- Holds the filters at the top of a robot vacuum's dust bin and leads clean air to the outlet. It comes out with the lid, without tools.
- Datum: x from the bin's middle, y from its front inner wall, depth from the lid's underside.
- Pleated paper, 134 × 33.6 × 8; washable foam below it, 135.2 × 35.2 × 3. Dirty air rises from below.
- Outlet in the front wall: x 45 to 84, depth 7 to 16.3. A 3 mm foam gasket runs along its sides and bottom; the lid's gasket closes the top.
- Rear wall: y 39.4 or more. Side walls: x ±102.
- Lid: a 3 mm foam gasket underneath, and two spring hooks, up to 12 wide at y 19.6. They face inward at x −94.8 and 89.8 and catch at depth 11.5.
- Blocked filter: 3,000 Pa.
- 60,000 a year.

I mould an open ABS tray, 183 × 37.2 × 18.6 mm with 1.4 mm walls. Its rim stands 2 mm below the lid, so it presses 1 mm into the lid's gasket.

A 1.3 mm floor with six windows separates the filters. The paper is glued in above. The foam is about 1 mm oversize and is pushed into a recess below, so it comes out for washing. A blocked paper is pulled up with 3,000 Pa × 45 cm² = 13.5 N, which also presses the frame against its seal.

A cross wall, as high as the paper, ends the filter room. Clean air passes over the paper into the space beyond and leaves through a notch in the front wall. That wall stands 2 mm from the bin's and squeezes the 3 mm gasket.

Pads on the end walls catch the lid's hooks, and cheeks beside them centre the frame. All of it draws straight up and down, without slides.

The model, in CadQuery:

```python
"""Filter frame. The paper is glued in above its grid, and the washable foam is pushed in below. The clean air crosses the paper's top to the outlet.

Here the bin's front inner wall is at y 76.4, and z points up, with the lid's underside at 67."""

import math
import cadquery as cq

DRAFT, SHUT_OFF = 0.6, 3.5  # degrees on walls, and where steel shuts on steel
SKIN = 1.6
COVE_S = 0.7
DUCT_Z = (49.1, 60)
BIN_Y = 74
PARTITION = (115.4, 118.8)
LID_PIN = (81, 111)
HOOK_Z = 55.5
HOOK_W = 12
OUTLET = (45, 84, DUCT_Z[0] + SKIN, DUCT_Z[1])
FILTER_X, FILTER_Y, FILTER_Z, FOAM_T = (-94, 89), (78.5, PARTITION[0] + 0.3), (46.4, 65), 3
BIN_MID = sum(LID_PIN) / 2
PAPER = (134, 33.6, 8)


def lean(height, draft=DRAFT):
    return abs(height) * math.tan(math.radians(draft))


def outline(x0, x1, y0, y1, z, r=0, inset=0.0):
    """A closed rectangle at height z, with corners of radius r, moved inward by inset."""
    x0, x1 = min(x0, x1) + inset, max(x0, x1) - inset
    y0, y1 = min(y0, y1) + inset, max(y0, y1) - inset
    plane = cq.Workplane("XY", origin=(0, 0, z))
    if not r:
        return plane.polyline([(x0, y0), (x1, y0), (x1, y1), (x0, y1)]).close().val()
    r -= inset
    return (
        plane.moveTo(x0 + r, y0)
        .lineTo(x1 - r, y0).tangentArcPoint((r, r))
        .lineTo(x1, y1 - r).tangentArcPoint((-r, r))
        .lineTo(x0 + r, y1).tangentArcPoint((-r, -r))
        .lineTo(x0, y0 + r).tangentArcPoint((r, -r))
        .close()
        .val()
    )


def block(x0, x1, y0, y1, z0, z1, r=0, inset=0.0, draft=DRAFT):
    """A block from z0 to z1; it narrows on the way by the draft."""
    start = outline(x0, x1, y0, y1, z0, r, inset)
    end = outline(x0, x1, y0, y1, z1, r, inset + lean(z1 - z0, draft))
    return cq.Workplane(obj=cq.Solid.makeLoft([start, end], True))


def catch_pad(x, side, top):
    """A pad on a wall, under which one of the lid's hooks catches."""
    return block(x - side, x + side * 0.8, BIN_MID - HOOK_W / 2, BIN_MID + HOOK_W / 2, top, HOOK_Z)


def filter_body(z0, z1, inset=0.0):
    return block(*FILTER_X, *FILTER_Y, z0, z1, 2, inset)


def paper_at():
    return FILTER_X[0] + 1.7 + PAPER[0] / 2, sum(FILTER_Y) / 2


def filter_outlet():
    return block(OUTLET[0] - 0.2, OUTLET[1] + 0.2, BIN_Y, BIN_Y + 8, FILTER_Z[1] + 1, OUTLET[2], draft=SHUT_OFF)


(low, high), floor, (x, y) = FILTER_Z, OUTLET[2], paper_at()
end, pitch = x + PAPER[0] / 2 + 0.1, PAPER[0] / 6

tray = filter_body(high, low)
for wall, side in zip(FILTER_X, (-1, 1)):
    tray = tray.union(catch_pad(wall, side, high))
    for s in (1, -1):  # cheeks centre it on the lid's hooks
        tray = tray.union(
            block(wall - side, wall + side * 2.2, BIN_MID + s * (HOOK_W / 2 + 0.15), BIN_MID + s * (HOOK_W / 2 + 1.6), high, HOOK_Z)
        )

# the paper's side above, and the foam's below
tray = tray.cut(filter_body(high + 1, floor, 1.4)).cut(filter_body(low - 1, low + FOAM_T, 1.7))

# a wall across at the paper's end
for z in (floor + PAPER[2], low):
    tray = tray.union(block(end, end + 1.6, FILTER_Y[0] + 1, FILTER_Y[1] - 1, floor - 0.5, z))

# coves round the floor beside the paper, and up the cross wall's ends
tray = tray.edges(
    cq.selectors.BoxSelector(
        (end + 1, FILTER_Y[0], floor - 0.1),
        (FILTER_X[1] - 1, FILTER_Y[1], floor + PAPER[2] / 2 + 0.1),
    )
).fillet(COVE_S)

# the paper's grid
windows = (
    cq.Workplane("XY", origin=(x, y, low))
    .rarray(pitch, 1, 6, 1)
    .rect(pitch - 2, PAPER[1] - 3)
    .extrude(floor + 1 - low)
    .edges("|Z")
    .fillet(1)
)
tray = tray.cut(filter_outlet()).cut(windows)

result = tray
```
